This is a servo's output: it carries the arm and turns the position sensor. z counts up from the wheel's underside.

- Driven by a 9-tooth pinion (module 0.3, 20°, shift +0.4) at 5.4 mm centres, 3 to 1, z = −0.3 to 2.65.
- Upper support: ball bearing, bore 4 mm, inner ring 4.8 mm across, z = 3.93 to 5.93.
- Lower support: 1.63 mm bore, z = −5.37 to −3.33, then flared up to z = −3.07; above z = −4.37 it is cut away on the pinion's side. Another gear with that bore, opened at 45° to 1.93 mm at its top, spins on the same shaft up to z = −0.07, and takes a downward push on the arm from the wheel's underside.
- Sensor: 1.6 mm bore with a sprung flat 0.46 mm off-axis, z = −7.47 to −5.67.
- Arm: 20-tooth spline, 3.9/3.5 mm, z = 7.63 to 9.73; M2 screw down to z = 6.93.
- Travel ends at ±100° on case stops with faces at ±120°, outside radius 4.40, or 3.67 above z = 2.72. Case wall at radius 5.
- Stall: 255 N mm, and 20.4 N sideways at z = 10.7.
- 40,000 yearly.

Teeth, spline and two bearing surfaces must share one axis, so they are one piece: stainless 420, metal injection moulded, tapped and hardened. Journal, stem and fillet are then ground in one holding.

The wheel is pitched for 27 teeth, 2.5 mm wide, for 63 N at the pitch circle. The journal is 3.99 mm, a slip fit in the bearing, over a 4.8 mm shoulder.

Below the wheel stands a 1.6 mm stem. Mesh and arm together can put 44 N on its lower support, 3.3 mm from the root: 147 N mm, or 365 MPa before the notch. An R0.15 fillet eases that root. It ends 1.90 mm across at the wheel, within the 1.93 mm mouth of the gear on the stem, so that the flat faces take a push on the arm. R0.25 would spread to 2.10 mm, and the gear would ride on the fillet 0.015 mm or more before the faces meet. With a notch factor of about 1.85 the root sees 675 MPa, against some 1200 MPa at yield for hardened 420. The flat, 0.5 mm off-axis, begins only below z = −5.37, so both plain bores run on a full round.

A lug of 4.75 mm radius, 40° wide, fills the place of three unused teeth and turns the ±120° stop faces into ±100° of travel. A ring-shaped recess under the wheel evens its sections for sintering.

The model, in CadQuery:

```python
"""Output gear, with the wheel's underside on z = 0. The constants named _Z count from the servo's underside instead."""

from math import acos, cos, pi, radians, sin, tan
import cadquery as cq

WALL = 1
BOSS_Z = 27.1


class Gear:
    """Involute spur teeth of 20 degrees; top and foot are addendum and dedendum in modules."""

    def __init__(self, module, teeth, shift, top, foot=1.35):
        self.module, self.teeth, self.shift = module, teeth, shift
        self.pitch_r = module * teeth / 2
        self.tip_r = self.pitch_r + module * (top + shift)
        self.root_r = self.pitch_r + module * (shift - foot)


PRESSURE_ANGLE, BACKLASH = 20, 0.012
ROOT_RISE = 0.55  # modules from the root to where its full round meets the flanks, at the least
PINIONS = {1: Gear(0.2, 10, 0.4, 0.95), 2: Gear(0.2, 13, 0.4, 0.95), 3: Gear(0.3, 9, 0.4, 0.9, 1.25)}
OUTPUT_WHEEL = Gear(0.3, 27, -0.4, 1, 1.25)
FACE = {1: 0.8, 2: 1, 3: 1.4}
GEAR_HUB_R = {n: PINIONS[n].tip_r + 0.2 for n in PINIONS}
WHEEL_GAP, END_FLOAT = 0.3, 0.07  # between two wheels, and at each thrust face
BORE_LEAD = 0.15
MOTOR_L = 12
BOARD_Z, BOARD_T = 2.3, 0.6
PLATE_Z = BOARD_Z + BOARD_T + MOTOR_L  # underside of the lower support
PIN_BOSS_H = 0.2
GEAR_Z = {1: PLATE_Z + WALL + PIN_BOSS_H + END_FLOAT}
GEAR_Z[2] = GEAR_Z[1] + FACE[1] + WHEEL_GAP
GEAR_Z[3] = GEAR_Z[2] + FACE[2] + WHEEL_GAP
OUTPUT_Z, OUTPUT_FACE = GEAR_Z[3] + FACE[3] + WHEEL_GAP, 2.5
POT_H = 2.4
STEM_D, STEM_FILLET, STEM_FLAT, STEM_LEAD = 1.6, 0.15, 0.5, 0.25  # the fillet ends within the mouth of the gear on the stem
STEM_END_Z = PLATE_Z - POT_H + 0.2
BEARING_W = 2
BEARING_TOP_Z = BOSS_Z - 0.9
BEARING_Z = BEARING_TOP_Z - BEARING_W
JOURNAL_D, HUB_D = 3.99, 4.8  # a slip fit in the inner ring, and the shoulder under it
SPLINE_D, SPLINE_ROOT_D, SPLINE_TEETH = 3.9, 3.5, 20  # the 20-tooth micro servo spline
SPLINE_Z, SPLINE_TOP_Z = 27.2, 30
THREAD_D, THREAD_PITCH, THREAD_DEPTH, TAP_DRILL_DEPTH = 2, 0.4, 3.8, 4.8  # M2
LUG_R, LUG_TOP_Z = 4.75, 23.6  # the stop lug
LUG_HALF_ANGLE = 1.5 * 360 / OUTPUT_WHEEL.teeth  # it takes the place of three teeth that never mesh


def polar(r, angle):
    return r * cos(angle), r * sin(angle)


def tooth_outline(gear):
    """All teeth of a gear, with one tooth on +x, and a full round in each root."""
    alpha = radians(PRESSURE_ANGLE)
    base_r, pitch = gear.pitch_r * cos(alpha), 2 * pi / gear.teeth
    thickness = gear.module * (pi / 2 + 2 * gear.shift * tan(alpha)) - BACKLASH

    def half_angle(r):
        roll = acos(min(base_r / r, 1))
        return thickness / (2 * gear.pitch_r) + tan(alpha) - alpha - tan(roll) + roll

    start_r = max(base_r, gear.root_r + ROOT_RISE * gear.module)
    middle_r = start_r + 0.4 * (gear.tip_r - start_r)
    foot, flank, tip = half_angle(start_r), half_angle(middle_r), half_angle(gear.tip_r)
    outline = cq.Workplane("XY").moveTo(*polar(start_r, -foot))
    for middle in (k * pitch for k in range(gear.teeth)):
        outline = (
            outline
            .threePointArc(polar(middle_r, middle - flank), polar(gear.tip_r, middle - tip))
            .lineTo(*polar(gear.tip_r, middle + tip))
            .threePointArc(polar(middle_r, middle + flank), polar(start_r, middle + foot))
            .threePointArc(polar(gear.root_r, middle + pitch / 2), polar(start_r, middle + pitch - foot))
        )
    return outline.close()


def spline_outline(z):
    pitch = 2 * pi / SPLINE_TEETH
    corners = [(SPLINE_ROOT_D, -0.4), (SPLINE_D, -0.12), (SPLINE_D, 0.12), (SPLINE_ROOT_D, 0.4)]
    points = [polar(d / 2, (k + part) * pitch) for k in range(SPLINE_TEETH) for d, part in corners]
    return cq.Workplane("XY", origin=(0, 0, z)).polyline(points).close()


def output_gear_blank():
    """The output gear as sintered, before it is tapped."""
    shoulder, spline, top = BEARING_Z - OUTPUT_Z, SPLINE_Z - OUTPUT_Z, SPLINE_TOP_Z - OUTPUT_Z
    end, key = STEM_END_Z - OUTPUT_Z, PLATE_Z - OUTPUT_Z
    journal_r, stem_r, lug_angle = JOURNAL_D / 2, STEM_D / 2, radians(LUG_HALF_ANGLE)

    wheel = tooth_outline(OUTPUT_WHEEL).extrude(OUTPUT_FACE)
    splines = spline_outline(spline).extrude(top - spline)
    hub = (
        cq.Workplane("XZ")
        .polyline([
            (0, OUTPUT_FACE), (HUB_D / 2, OUTPUT_FACE), (HUB_D / 2, shoulder), (journal_r, shoulder),
            (journal_r, spline - 0.3), (SPLINE_D / 2, spline), (0, spline),
        ])
        .close()
        .revolve(360, (0, 0, 0), (0, 1, 0))
    )
    # Stem
    stem = (
        cq.Workplane("XZ")
        .moveTo(0, 0)
        .lineTo(0, end)
        .lineTo(stem_r - STEM_LEAD, end)
        .lineTo(stem_r, end + 2 * STEM_LEAD)
        .lineTo(stem_r, -STEM_FILLET)
        .tangentArcPoint((stem_r + STEM_FILLET, 0), relative=False)
        .close()
        .revolve(360, (0, 0, 0), (0, 1, 0))
    )
    # Its flat, with a lead-in for the potentiometer's leaf
    flat = (
        cq.Workplane("XZ")
        .polyline([
            (STEM_FLAT - BORE_LEAD, end), (STEM_D, end), (STEM_D, key),
            (STEM_FLAT, key), (STEM_FLAT, end + 2 * BORE_LEAD),
        ])
        .close()
        .extrude(STEM_D, both=True)
    )
    # Stop lug
    lug = (
        cq.Workplane("XY")
        .lineTo(*polar(LUG_R, -lug_angle))
        .threePointArc((LUG_R, 0), polar(LUG_R, lug_angle))
        .close()
        .extrude(LUG_TOP_Z - OUTPUT_Z)
    )
    # Lead-in for the horn
    lead_in = (
        cq.Workplane("XZ")
        .polyline([(SPLINE_ROOT_D / 2 - 0.05, top), (SPLINE_D / 2 + 0.05, top - 0.3), (SPLINE_D / 2 + 0.05, top)])
        .close()
        .revolve(360, (0, 0, 0), (0, 1, 0))
    )
    # The wheel is cored out from below to an even wall, outside the face that bears on the gear on the stem
    core = (
        cq.Workplane("XZ")
        .polyline([(GEAR_HUB_R[2], 0), (2.9, 0), (2.7, 1.4), (GEAR_HUB_R[2] + 0.2, 1.4)])
        .close()
        .revolve(360, (0, 0, 0), (0, 1, 0))
    )
    return (
        wheel.union(hub).union(splines).union(stem)
        .cut(flat)
        .union(lug)
        .cut(lead_in)
        .cut(core)
        .faces(">Z").workplane(origin=(0, 0, 0))
        .cskHole(THREAD_D - THREAD_PITCH, THREAD_D + 0.2, 90, TAP_DRILL_DEPTH)
    )


result = (
    output_gear_blank()
    .faces(">Z").workplane(origin=(0, 0, 0))
    .hole(THREAD_D, THREAD_DEPTH)
)
```
